In a delivery robot's nose, one part carries the lidar's pedestal, an inertial unit and a stereo camera. The datum is the middle of a 20 mm wide beam's top face, which has M4 threads at 15, 45 and 75 mm each side. The pedestal's four feet take M4 screws from above, 72 mm each side, 22 and 52 mm ahead. The inertial unit lies level 38 mm ahead, on two M3 screws 32 mm apart. The camera's base is 91 mm ahead and 60 mm down, tilted 10 degrees downward, on two M3 screws 45 mm apart. Cables in 30 mm grommets pass up at 42 mm left, 37 mm ahead, and forward at 50 mm right, 29 mm down. A leaning person pushes the pedestal with 100 N, 160 mm above the beam. Yearly need: 60.

All three sensors must keep their angles to one another, so they share one piece: 3 mm 5052 sheet, laser-cut with every hole and bent twice. It runs level from the beam, turns down 90 degrees into a web, then turns forward into a shelf that slopes down by the camera's 10 degrees. The angle is then set by the bend and needs no wedge.

The push on the pedestal gives 100 N × 160 mm = 16 N m where the plate leaves the beam. At 176 mm wide and 3 mm thick that is about 61 MPa, which 5052 carries.

The pedestal's screws come from above, where no spanner reaches the underside, so the four 5.4 mm holes take self-clinching M4 nuts. Six 4.5 mm holes spread the moment along the beam. Two 30 mm holes take the cable grommets, one in the plate and one in the web.

The part in CadQuery (millimetres):

```python
"""Sensor bracket. The middle of the beam's top face lies at (0, -70, 628); x points to the robot's left, y to its rear and z up."""

import math
import cadquery as cq

PEDESTAL_Y = (-160, -54)
LIDAR_Y = sum(PEDESTAL_Y) / 2
TUBE = 20
MAST_Y = -70
RING_Z = 618
SKIN = TUBE / 2  # from a tube's centre line to what is screwed on it: the rivet nuts lie flush
BRACKET_T, BRACKET_HALF, BRACKET_WEB, BRACKET_SCREW_X = 3, 88, -137, (15, 45, 75)
CAMERA_Y, SHELF_Z, CAMERA_TILT, CAMERA_PITCH = -161, 568, 10, 45  # the camera looks down by CAMERA_TILT degrees
BRACKET_Z = RING_Z + SKIN + BRACKET_T
FEET = [(x, y) for x in (-72, 72) for y in (-122, -92)]
IMU_Y = -108
IMU_PITCH = 32
DUCT_X = 42
DUCT_D = 30
BOTH = (-1, 1)
CLEAR = {3: 3.4, 4: 4.5, 8: 9}
CLINCH_HOLE = {3: 4.2, 4: 5.4}
CAMERA_PORT = (-50, 599)


def bend(y, z):
    """The edge along x through (y, z)."""
    return cq.selectors.NearestToPointSelector((0, y, z))


def make_sensor_bracket():
    tilt = math.radians(CAMERA_TILT)
    rear, back, under = MAST_Y + TUBE / 2, BRACKET_WEB + BRACKET_T, BRACKET_Z - BRACKET_T
    tip = (CAMERA_Y - 15 * math.cos(tilt), SHELF_Z - 15 * math.sin(tilt))
    shelf_top = SHELF_Z + (BRACKET_WEB - CAMERA_Y) * math.tan(tilt)
    shelf_bottom = SHELF_Z + (back - CAMERA_Y) * math.tan(tilt) - BRACKET_T / math.cos(tilt)

    # a bent sheet; the inside radius is one thickness
    bracket = (
        cq.Workplane("YZ")
        .polyline([
            (rear, BRACKET_Z),
            (BRACKET_WEB, BRACKET_Z),
            (BRACKET_WEB, shelf_top),
            tip,
            (tip[0] + BRACKET_T * math.sin(tilt), tip[1] - BRACKET_T * math.cos(tilt)),
            (back, shelf_bottom),
            (back, under),
            (rear, under),
        ])
        .close()
        .extrude(BRACKET_HALF, both=True)
        .edges(bend(BRACKET_WEB, shelf_top) + bend(back, under))
        .fillet(BRACKET_T)
        .edges(bend(BRACKET_WEB, BRACKET_Z) + bend(back, shelf_bottom))
        .fillet(2 * BRACKET_T)
    )

    top = cq.Workplane("XY", origin=(0, 0, BRACKET_Z))
    web = cq.Workplane("XZ", origin=(0, BRACKET_WEB, 0))
    camera_seat = cq.Workplane("XY", origin=(0, CAMERA_Y, SHELF_Z)).transformed(rotate=(CAMERA_TILT, 0, 0))
    return (
        bracket
        .copyWorkplane(top)
        .pushPoints([(s * x, MAST_Y) for s in BOTH for x in BRACKET_SCREW_X])
        .hole(CLEAR[4], BRACKET_T)
        .copyWorkplane(top)
        .pushPoints([(s * IMU_PITCH / 2, IMU_Y) for s in BOTH])
        .hole(CLEAR[3], BRACKET_T)
        .copyWorkplane(top)
        .pushPoints(FEET)
        .hole(CLINCH_HOLE[4], BRACKET_T)
        .copyWorkplane(top)
        .pushPoints([(DUCT_X, LIDAR_Y)])
        .hole(DUCT_D, BRACKET_T)
        .copyWorkplane(web)
        .pushPoints([CAMERA_PORT])
        .hole(DUCT_D, BRACKET_T)
        .copyWorkplane(camera_seat)
        .pushPoints([(s * CAMERA_PITCH / 2, 0) for s in BOTH])
        .hole(CLEAR[3], BRACKET_T)
    )


result = make_sensor_bracket()
```
